Design the connection between two cells that lie end to end, with a tap to the board for reading their midpoint. Cell to cell it carries 16 A for up to a minute; the tap carries only measuring and balancing current.

Origin: centre of the first cell's minus face. x points to the second cell, y rearward, z up; millimetres. The second cell's plus cap, 8 in diameter, faces it at x 2.8. Round the cap, that cell's can is at its minus pole; its rim lies at x 3.1, under an insulating ring 18 across, 9 in the bore and 0.2 thick. Cans measure up to 18.6 across. A stiff insulator, 8.5 square and 2 thick, must sit between the two faces so that end knocks bypass the joints. The rear cover's inner face is at y 9.4. The board's underside is at z 11.9, with a plated slot 5.8 x 0.7 centred at x -5.5, y 5.2, long in x. Tape on the strip takes 0.1.

Aim for 5 A/mm² at most, in air at 35 °C. Quantity is 300,000 a year.

Faces 2.8 mm apart cannot be reached by a welding head. I therefore weld the link with the cells standing side by side, then fold them into line. Unfolded, its weld centres are about 19 mm apart, which suits cans of up to 18.6 mm.

The strip is nickel-plated copper, 8.5 x 0.38 mm, which gives 16 / 3.23 = 5.0 A/mm². Folded, two thicknesses leave 2.8 - 0.76 = 2.04 mm for the 2 mm insulator. The fold's outside is about 8.9 mm behind the cells' axis, inside the cover with its tape on. On its way to the cap the arm crosses the second can's rim, and touching it would short that cell. The insulating ring must therefore be on before the link is welded, and tape must cover the fold where it reaches past the ring.

A progressive die pierces and bends the tap but leaves the arm flat for laser welding. All bends have a 0.5 mm inside radius, more than the strip's thickness.

The tap runs 9 mm back over the first cell and rises in a wing 7 mm wide. Its 1 mm shoulders support the board, and a 5 mm tongue enters the slot. That is narrower than the main path because it carries little current.

The model, in CadQuery:

```python
"""Series link, folded. The origin lies 0.2 behind (+y) the centre of the first cell's minus face."""

import cadquery as cq

SEAT_D = 18.6
CELL_Z = 9.8
CELL_GAP = 2.8
TAB_W, TAB_T, TAB_R, TAPE = 8.5, 0.38, 0.5, 0.1
RUN_Z = SEAT_D / 2 + TAPE + TAB_T / 2
LEG_Z, WING_Y, WING_Z, SHOULDER = TAB_W / 2, 5, 13.6, 1
FOLD_Y = 8.5
RUN, WING = 9, 7  # the length of the run, the width of the wing
BOARD_Z = 21.7

wing_x = -(RUN - WING / 2)  # the middle of the wing, from the cell's face
low, high = RUN_Z - TAB_T / 2, RUN_Z + TAB_T / 2
near, back = WING_Y - TAB_T / 2, WING_Y + TAB_T / 2
inside, outside = FOLD_Y - TAB_T / 2, FOLD_Y + TAB_T / 2

# a leg on the cell's face and a run along the cell
leg = (
    cq.Workplane("XZ")
    .polyline([(-RUN, low), (0, low), (0, -LEG_Z), (TAB_T, -LEG_Z), (TAB_T, high), (-RUN, high)])
    .close()
    .extrude(TAB_W / 2, both=True)
    .edges(cq.selectors.NearestToPointSelector((0, 0, low)))
    .fillet(TAB_R)
    .edges(cq.selectors.NearestToPointSelector((TAB_T, 0, high)))
    .fillet(TAB_R + TAB_T)
)

# a wing up into the board
wing = (
    cq.Workplane("YZ")
    .workplane(offset=wing_x)
    .polyline([(0, low), (back, low), (back, WING_Z), (near, WING_Z), (near, high), (0, high)])
    .close()
    .extrude(WING / 2, both=True)
    .edges(cq.selectors.NearestToPointSelector((wing_x, near, high)))
    .fillet(TAB_R)
    .edges(cq.selectors.NearestToPointSelector((wing_x, back, low)))
    .fillet(TAB_R + TAB_T)
)

# the fold to the other cell
fold = (
    cq.Workplane("XY")
    .polyline([
        (0, 0), (0, outside), (CELL_GAP, outside), (CELL_GAP, -TAB_W / 2),
        (CELL_GAP - TAB_T, -TAB_W / 2), (CELL_GAP - TAB_T, inside), (TAB_T, inside), (TAB_T, 0),
    ])
    .close()
    .extrude(LEG_Z, both=True)
    .edges("|Z").edges(">>Y[-2]")
    .fillet(TAB_R)
    .edges("|Z").edges(">Y")
    .fillet(TAB_R + TAB_T)
)

shoulders = (
    cq.Workplane("XY", origin=(wing_x, WING_Y, BOARD_Z - CELL_Z))
    .pushPoints([(-WING / 2, 0), (WING / 2, 0)])
    .box(2 * SHOULDER, 2 * TAB_T, WING_Z, centered=(True, True, False))
)

result = leg.union(wing).union(fold).cut(shoulders)
```
